Backbone of a ceiling-hung delta robot, 24 kg, IP54; 150 a year. Datum: centre of the underside, z up. Positions marked * repeat every 120°.

- Posts*: radius 120, at 24.3°; 53 mm across, spigot 30 × 1.5, M12 ceiling bolt through the middle, M5 screws 19.5 mm inward and outward.
- Drive brackets* below: top edge 100 × 16 mm at z = 3, centred on x = 140, y = 16. M8 threads at x = 104, 140, 176; 6 mm dowels at x = 122 and 158, standing 9.8 mm proud. Each brings 71 Nm and must sit true to hundredths.
- Wiring can below: tube 140/116 mm, end face at z = 2, six M4 threads on a 132 circle from 55°.
- Connector plate on top: 152 × 3 mm on a 1 mm gasket, six M4 screws on a 139 circle from 30°.

An M4 earth terminal must be reachable from inside the can. Raised arms pass beyond radius 200.

Everything is located from this piece, so I want it stiff and flat: 20 mm S235, laser-cut to three lobes and milled on both sides. The lobes end within 196 mm of the centre, clear of the arms.

Each bracket gets a 3 mm pocket with 0.1 mm play per side, so the dowels do the locating. The inner dowel has a reamed hole. The outer one has a slot 1 mm longer than the dowel that points at the first, so an error in their spacing needs no fitting. The M8 heads sink 8.5 mm, which leaves 8.5 mm of steel under them. The M12 threads are 18 mm long below the post seats.

The central well is 116 mm wide at the top and 96 mm below, and the ledge between them takes the earth screw. The can sits in a shallow round seat whose face stays bare for earthing. The visible faces are powder-coated.

CAD program (build123d, mm):

```python
"""Base plate."""

import math
from build123d import *

STATIONS = (0, 120, 240)
SHOULDER_R = 140
PITCH = {2.5: 0.45, 3: 0.5, 4: 0.7, 5: 0.8, 6: 1, 8: 1.25, 12: 1.75, 25: 1.5}
CLEAR = {2.5: 2.7, 3: 3.4, 4: 4.5, 5: 5.5, 8: 9, 12: 13.5}
DRILL_POINT = 140
LEAD = 0.3  # lead-in chamfer of small seats
DOWEL_SLOT = (1, 0.02)  # a slot for a dowel that only clocks a piece: its length and its width over the dowel's diameter
PLATE_T = 20
PLATE_EDGE = 0.4
LOBE_END, LOBE_FRONT, LOBE_TIP, LOBE_BACK, LOBE_SLANT = 193.5, 4, 35, 90, 30
WAIST_R, LOBE_BACK_R, LOBE_FRONT_R, LOBE_TIP_R = 100, 100, 4, 12
POCKET_DEPTH, POCKET_PLAY, RELIEF_D, RELIEF_IN = 3, 0.1, 6, 1.5
WELL_D, RECESS_D, RECESS_DEPTH = 116, 154, 3  # wiring well and seat of the connector plate
WELL_DEPTH, WELL_HOLE_D, PLATE_EARTH_AT = 10, 96, (0, 53)  # its narrower lower half leaves a ledge for the earth screw
WELL_PCD, WELL_SCREWS, WELL_TURN, WELL_THREAD = 139, 6, 30, 9
CAN_SEAT_D, CAN_SEAT_DEPTH, CAN_CBORE = 140.6, 2, (8, 4.5)  # the seat is masked and stays bare
POST_R = 120
POST_ANGLE = 24.3
POST_SPIGOT_D = 30
POST_SEAT_DEPTH = 2
CEILING_BOLT = 12
POST_SCREW_R = 19.5
POST_THREAD = 10
BRACKET_CBORE = (14, 8.5)
BRACKET_W, BRACKET_T, BRACKET_FRONT = 100, 16, 8  # its front face behind the arm's middle plane
BRACKET_SCREW_X, BRACKET_DOWEL_X = (-36, 0, 36), (-18, 18)
DOWEL_D = 6
DOWEL_DEPTH = 10.2
PORT_ANGLE = 25
CAN_PCD = 132
CAN_SCREWS = 6
EARTH_D = 4
UP = (Align.CENTER, Align.CENTER, Align.MIN)


def polar(radius, angle):
    return radius * math.cos(math.radians(angle)), radius * math.sin(math.radians(angle))


def circle_of(diameter, count, start=0):
    return [polar(diameter / 2, start + 360 * k / count) for k in range(count)]


def at_stations(points):
    """Points given for the first station, repeated at all three."""
    return [polar(math.hypot(x, y), a + math.degrees(math.atan2(y, x))) for a in STATIONS for x, y in points]


def near(shapes, points, within=0.5):
    """The vertices that lie at the given points."""
    return [v for v in shapes if any(math.dist((v.X, v.Y), p) < within for p in points)]


def half_section(*points):
    """The (radius, z) outline of a turned piece, to be revolved about z."""
    return Plane.XZ * Face(Wire.make_polygon([(r, z, 0) for r, z in points]))


def tap_drill_depth(size, thread):
    return thread + 1.6 * PITCH[size]


def blind_hole(size, depth, drill, drilled):
    """A tapped or reamed hole down from z = 0, with the drill's run-on and point."""
    point = drill / 2 / math.tan(math.radians(DRILL_POINT / 2))
    section = half_section((0, 0), (size / 2, 0), (size / 2, -depth), (drill / 2, -depth), (drill / 2, -drilled), (0, -drilled - point))
    return Solid.revolve(section, 360, Axis.Z)


def tapped(size, thread):
    return blind_hole(size, thread, size - PITCH[size], tap_drill_depth(size, thread))


def reamed(size, depth):
    return blind_hole(size, depth, size - 0.2, depth + 0.6)


def dowel_slot(diameter, centre, angle):
    """It points at the round fit that it is paired with, and takes up the error in their distance."""
    return Pos(*centre) * SlotOverall(*[diameter + over for over in DOWEL_SLOT], rotation=angle, mode=Mode.PRIVATE)


def on_top(z, points):
    return [Pos(x, y, z) for x, y in points]


def underneath(z, points):
    return [Pos(x, y, z) * Rot(180, 0, 0) for x, y in points]


def rims(part, diameter, *heights):
    """The circular edges of that diameter at those heights."""
    return [e for e in part.edges().filter_by(GeomType.CIRCLE) if abs(2 * e.radius - diameter) < 1e-3 and any(abs(e.arc_center.Z - z) < 1e-3 for z in heights)]


BRACKET_MID = BRACKET_FRONT + BRACKET_T / 2
POST_SPOTS = at_stations([polar(POST_R, POST_ANGLE)])
POST_SCREW_SPOTS = at_stations([polar(POST_R + side * POST_SCREW_R, POST_ANGLE) for side in (-1, 1)])
BRACKET_SCREW_SPOTS = at_stations([(SHOULDER_R + x, BRACKET_MID) for x in BRACKET_SCREW_X])
BRACKET_DOWEL_SPOTS = at_stations([(SHOULDER_R + x, BRACKET_MID) for x in BRACKET_DOWEL_X])
DOWEL_HOLE_SPOTS, DOWEL_SLOT_SPOTS = BRACKET_DOWEL_SPOTS[::2], BRACKET_DOWEL_SPOTS[1::2]  # the inner dowel places a bracket, the outer one aims it
RELIEF_SPOTS = [(SHOULDER_R + i * (BRACKET_W / 2 - RELIEF_IN), BRACKET_MID + j * (BRACKET_T / 2 - RELIEF_IN)) for i, j in ((-1, -1), (1, -1), (1, 1), (-1, 1))]
LID_SPOTS, CAN_SPOTS = circle_of(WELL_PCD, WELL_SCREWS, WELL_TURN), circle_of(CAN_PCD, CAN_SCREWS, PORT_ANGLE + 30)


def plate_outline():
    """Three lobes in a pinwheel: the straight back of each runs into the front of the next."""
    waist = ((LOBE_BACK + LOBE_FRONT / 2) / math.cos(math.radians(30)), LOBE_FRONT)
    back = (LOBE_END - (LOBE_BACK - LOBE_TIP) / math.tan(math.radians(LOBE_SLANT)), LOBE_BACK)
    corners = {waist: WAIST_R, (LOBE_END, LOBE_FRONT): LOBE_FRONT_R, (LOBE_END, LOBE_TIP): LOBE_TIP_R, back: LOBE_BACK_R}
    with BuildSketch() as outline:
        Polygon(*at_stations(corners), align=None)
        for corner, radius in corners.items():
            fillet(near(outline.vertices(), at_stations([corner])), radius)
    return outline.sketch


def plate_slots():
    return [dowel_slot(DOWEL_D, centre, angle) for centre, angle in zip(DOWEL_SLOT_SPOTS, STATIONS)]


slots = plate_slots()
with BuildPart() as plate:
    extrude(plate_outline(), PLATE_T)
    chamfer(plate.faces().filter_by(Plane.XY).edges(), PLATE_EDGE)
    with BuildSketch():
        with PolarLocations(0, len(STATIONS)):
            with Locations((SHOULDER_R, BRACKET_MID)):
                Rectangle(BRACKET_W + 2 * POCKET_PLAY, BRACKET_T + 2 * POCKET_PLAY)
        with Locations(*at_stations(RELIEF_SPOTS)):
            Circle(RELIEF_D / 2)
    extrude(amount=POCKET_DEPTH, mode=Mode.SUBTRACT)
    for slot in slots:
        extrude(slot, POCKET_DEPTH + DOWEL_DEPTH, mode=Mode.SUBTRACT)
        chamfer(plate.edges(Select.LAST).group_by(Axis.Z)[0], LEAD)
    with Locations((0, 0, PLATE_T)):
        CounterBoreHole(WELL_D / 2, RECESS_D / 2, RECESS_DEPTH, WELL_DEPTH)
    Hole(WELL_HOLE_D / 2)
    Cylinder(CAN_SEAT_D / 2, CAN_SEAT_DEPTH, align=UP, mode=Mode.SUBTRACT)
    with Locations(PLATE_EARTH_AT):
        Hole(EARTH_D / 2)
    with Locations(*on_top(PLATE_T - RECESS_DEPTH, CAN_SPOTS)):
        CounterBoreHole(CLEAR[4] / 2, CAN_CBORE[0] / 2, CAN_CBORE[1])
    with Locations(*on_top(PLATE_T, BRACKET_SCREW_SPOTS)):
        CounterBoreHole(CLEAR[8] / 2, BRACKET_CBORE[0] / 2, BRACKET_CBORE[1])
    with Locations(*underneath(POCKET_DEPTH, DOWEL_HOLE_SPOTS)):
        add(reamed(DOWEL_D, DOWEL_DEPTH), mode=Mode.SUBTRACT)
    with Locations(*on_top(PLATE_T, POST_SPOTS)):
        CounterBoreHole(CEILING_BOLT / 2, POST_SPIGOT_D / 2, POST_SEAT_DEPTH)
    with Locations(*on_top(PLATE_T, POST_SCREW_SPOTS)):
        add(tapped(5, POST_THREAD), mode=Mode.SUBTRACT)
    with Locations(*on_top(PLATE_T - RECESS_DEPTH, LID_SPOTS)):
        add(tapped(4, WELL_THREAD), mode=Mode.SUBTRACT)
    chamfer(rims(plate, RECESS_D, PLATE_T) + rims(plate, BRACKET_CBORE[0], PLATE_T) + rims(plate, CAN_SEAT_D, 0), PLATE_EDGE)
    chamfer(rims(plate, POST_SPIGOT_D, PLATE_T) + [e for e in rims(plate, DOWEL_D, POCKET_DEPTH) if e.is_closed], LEAD)

result = plate.part
```
